- Rear housing of an air valve: holds two solenoid pilots, at y 82 and 96.5, that send air to the spool's ends.
- Datum: x from the middle, z from the sole, y rearward. Room: 10.3 wide, 23.5 high, y 74.5 to 107.
- Valve body at y 74.5: locating holes 3.65 × 2 mm at x/z 2.45/4 and −2.45/11, with 1.6 mm screws on their axes. A gasket let into its face seals the joint. Air arrives at 0/18.5; front pilot's outlet 2.7/15.8, rear pilot's −2.9/19.7.
- Solenoids, from below: yokes 7.8 wide, tops z 12.8; sleeves 5.4 mm to z 14.5, each with a 5 × 1 O-ring.
- Armatures: rubber face at z 16.6, lift 0.15 mm, closing spring 0.50 N.
- Hand pins, from above: 3.1 mm with a 3 × 1 O-ring, stroke 0.5.
- Plates close it: a floor below z 1.2, whose wedge shuts a window in the rear wall, and a lid above z 22.5, with a key 0.6 mm deep between the pilots.
- 7 bar, proof 21; −5 to 50 °C.
- 140,000 a year.

Everything turns on two tiny valve seats. Each has a 0.6 mm hole with a 0.1 mm rim. At mid-rim, 7 bar pushes with 0.385 × 0.7 = 0.27 N, which the 0.50 N spring holds. A 1 mm hole with the same rim would see 0.67 N and blow open.

The armature lifts only 0.15 mm, so the seat's height must stay put. PBT-GF30 takes up little water, where nylon would swell, and it can be welded to closing plates of the same plastic. Injection moulding forms seats and ducts together.

Seal bores are moulded without draft: 6.9 mm round the sleeve squeezes its ring to 0.75 mm, and 4.7 mm round the hand pin squeezes that ring to 0.8 mm.

The solenoids load from below into one room with 1 mm side walls. The rear pilot's outlet runs forward in a groove under the upper plate.

Two 3.5 mm bosses locate the head on the body. A window in the rear wall lets a screwdriver reach the screws before the solenoids go in.

The part in CadQuery (millimetres):

```python
"""Pilot head."""

import cadquery as cq

DRAFT = 0.5
DEPTH = 107
PILOT_YS = (82, 96.5)
VALVE_W = 10.3
VALVE_H = 23.5
HEAD_Y = 74.5
HEAD_SCREWS, HEAD_SEAT, BOSS_D, BOSS_L = [(2.45, 4), (-2.45, 11)], 75.3, 3.5, 2
REAR_DUCT = (2.7, 15.8)
FRONT_DUCT = (-2.9, 19.7)
FEED_Z = 18.5
FLOOR_H = 1.2
FLOOR_Y = 75.6
YOKE_TOP = 12.8
SLEEVE_SEAT = 6.9
SLEEVE_ZS = (11, 14.5)
ORIFICE = 0.6
SEAT_RIM = 0.1
SEAT_Z = 16.6
WELL_Z = 18
BUTTON_Z = 20.4
LID_Z = 22.5


def block(z0, z1, x0, x1, y0, y1, r=0, draft=0):
    """A block from z0 to z1, narrowing by the draft, with its upright edges rounded by r."""
    outline = cq.Sketch().rect(x1 - x0, y1 - y0)
    if r:
        outline = outline.vertices().fillet(r)
    origin = ((x0 + x1) / 2, (y0 + y1) / 2, z0)
    return cq.Workplane("XY", origin=origin).placeSketch(outline).extrude(z1 - z0, taper=draft)


def pins_z(z0, z1, d, points, draft=0):
    """Upright pins from z0 to z1 at the (x, y) points, narrowing by the draft."""
    return cq.Workplane("XY", origin=(0, 0, z0)).pushPoints(points).circle(d / 2).extrude(z1 - z0, taper=draft)


def pins_y(y0, y1, d, points, draft=0):
    """Level pins from y0 to y1 at the (x, z) points, narrowing by the draft."""
    return cq.Workplane("XZ", origin=(0, y0, 0)).pushPoints(points).circle(d / 2).extrude(y0 - y1, taper=draft)


# lets the screwdriver in; the floor's wedge shuts it
rear_window = (
    cq.Workplane("XZ", origin=(0, DEPTH, 0))
    .polyline([(-4.4, FLOOR_H), (4.4, FLOOR_H), (4, YOKE_TOP), (-4, YOKE_TOP)])
    .close()
    .extrude(1.7)
)

pilots, rear = [(0, y) for y in PILOT_YS], PILOT_YS[1]

head = (
    block(0, VALVE_H, -VALVE_W / 2, VALVE_W / 2, HEAD_Y, DEPTH)
    .cut(block(LID_Z, VALVE_H, -6, 6, HEAD_Y + 1.5, DEPTH))
    .cut(block(0, FLOOR_H, -6, 6, FLOOR_Y, DEPTH))
    .union(pins_y(HEAD_Y, HEAD_Y - BOSS_L, BOSS_D, HEAD_SCREWS))  # these bosses locate the head in the body
)

# yoke room, sleeve seats and the chambers above them
rear_notch = pins_z(YOKE_TOP, SEAT_Z + 0.4, 6.8, [pilots[1]], draft=DRAFT).intersect(
    block(YOKE_TOP, SEAT_Z + 0.4, -4, -2, rear - 1.3, rear + 1.3, draft=DRAFT)
)
head = (
    head.cut(block(0, YOKE_TOP, -4.15, 4.15, FLOOR_Y + 1, DEPTH - 1.5, draft=DRAFT))
    .cut(pins_z(YOKE_TOP, YOKE_TOP + 0.55, SLEEVE_SEAT + 0.6, pilots, draft=30))
    .cut(pins_z(YOKE_TOP, SLEEVE_ZS[1], SLEEVE_SEAT, pilots))
    .cut(pins_z(YOKE_TOP, SEAT_Z + 0.4, 5.9, pilots, draft=DRAFT))
    .cut(block(YOKE_TOP, SEAT_Z + 0.4, -3.6, 3.6, 87, 91.5, r=0.8, draft=DRAFT))
    .cut(rear_notch)
    .cut(block(YOKE_TOP, LID_Z - 1.5, -3.6, 3.6, 101.5, 105.2, r=0.8, draft=DRAFT))
    .union(pins_z(SEAT_Z + 0.4, SEAT_Z, ORIFICE + 2 * (SEAT_RIM + 0.4), pilots, draft=45))  # supply seats
)

# wells, lid key and outlet, from the top
head = (
    head.cut(pins_z(LID_Z, LID_Z - 0.5, 5.15, pilots, draft=26))
    .cut(pins_z(LID_Z, BUTTON_Z - 0.4, 4.7, pilots))
    .cut(pins_z(LID_Z, WELL_Z, 3.4, pilots))
    .cut(pins_z(WELL_Z, SEAT_Z, ORIFICE + 0.7, pilots, draft=14))
    .cut(block(LID_Z, LID_Z - 1.8, -2, 3.6, 85.6, 92.9, r=0.8))
    .cut(block(LID_Z, 19.5, -4.25, -3.15, 76.9, rear + 1.2, r=0.4))  # outlet of the rear pilot
    .cut(block(19.5, 15.5, -4.25, -3.15, rear - 1.2, rear + 1.2, r=0.4, draft=DRAFT))
)

# screw holes, ducts and the rear window
head = (
    head.cut(pins_y(HEAD_Y - BOSS_L, HEAD_SEAT, 1.8, HEAD_SCREWS))
    .cut(pins_y(HEAD_Y, rear + 0.5, 1.7, [(0, FEED_Z)], draft=DRAFT))
    .cut(pins_y(HEAD_Y, PILOT_YS[0] - 0.5, 1.4, [REAR_DUCT], draft=DRAFT))
    .cut(pins_y(HEAD_Y, 78.8, 1.6, [FRONT_DUCT], draft=DRAFT))
    .cut(rear_window)
    .cut(pins_y(FLOOR_Y + 1.2, HEAD_SEAT, 3.1, HEAD_SCREWS))
)

result = head
```
